In a benchtop oven, gas leaves the chamber at the rear and reaches the pump through a valve at the front of a column on the left. This part joins chamber and valve.

Coordinates in mm: x right from the cabinet's left wall, y back from its front, z up from the bench.

- Valve: compression socket for 10 mm tube, axis at x = −38, z = 375, open to the rear, mouth at y = 100, 13 deep.
- Chamber union: the same socket at x = 70, z = 360, open to the rear, mouth at y = 536.
- Cross the left wall through its notch, y = 550 to 570, z = 298 to 384. A back panel closes the space at y = 570.
- An insulation board, its rear face at y = 546, is later pushed on from behind. Its 14 mm slot runs straight between the two socket axes and ends in a 24 mm hole round the union's nut, 18 mm across flats. Two pins welded to the chamber's back hold the board.
- Below 1 mbar inside; the union reaches 220 °C. The valve's passage is 6 mm.
- Must come off for service.
- Quantity: 400 a year.

Both sockets open to the rear, so the tube is a long U: forward to the valve, across behind the chamber, and a short leg into the union. It is 304 tube, 10 × 1 mm, cut and bent. Stainless stands the hot union and leaves nothing in the vacuum to flake. Compression nuts hold both ends, so it can be taken off, but the insulation board surrounds the rear nut and must come off first, which means cutting its welded pins.

The 8 mm bore is wider than the valve's 6 mm passage, so the tube isn't the narrowest place. But it is about 600 mm long, and in laminar flow resistance goes with length / bore⁴: it resists like 600 × (6 / 8)⁴ ≈ 190 mm of 6 mm passage. That is more than the short valve has, so the tube slows the pumping more than the open valve does. Atmosphere loads the wall with only 0.101 × 5 / 1 ≈ 0.5 MPa.

The crossing lies at 560 mm, 9 mm behind the insulation and 5 mm ahead of the back panel. It runs straight from axis to axis, 109 mm long, falling 15 mm on the way. The board's slot can therefore pass over it; a crossing with a step would catch.

Both bends have a 20 mm radius, twice the diameter. The short leg keeps 17 mm straight, which fills the 13 mm socket and leaves 4 mm before the bend.

The part in build123d (millimetres):

```python
"""Vacuum tube, drawn flat in its own plane.

x runs from the valve's axis to the union's, which in the cabinet falls 7.9 degrees to the right;
y is the cabinet's; z = 0 is the plane of the tube's centre line.
"""

from build123d import *

CUT = Mode.SUBTRACT
LONG = 508
WALL = 6
RIM_Y = 2
END_Y = RIM_Y + LONG
BACK_Y = END_Y + WALL
REAR_Y = 560
UNION_H = 20
PANEL_Y = 50
VACUUM = (-38, 375)
LARGE = 10
TUBE_WALL = 1
TUBE_R = 20
SOCKET = 13
VALVE_END = 50
VACUUM_LINE = (LARGE, VACUUM, (70, 360), PANEL_Y + VALVE_END - SOCKET)  # tube, at the panel, at the liner, front end
LINE_END = BACK_Y + UNION_H - SOCKET


def line_span(line):
    return Vector(line[2][0] - line[1][0], 0, line[2][1] - line[1][1])


line = VACUUM_LINE

d, across, start = line[0], line_span(line).length, line[3]
with BuildPart() as tube:
    with BuildLine():
        FilletPolyline((0, start), (0, REAR_Y), (across, REAR_Y), (across, LINE_END), radius=TUBE_R)
    with BuildSketch(Plane.XZ.offset(-start)):
        Circle(d / 2)
        Circle(d / 2 - TUBE_WALL, mode=CUT)
    sweep()

result = tube.part
```
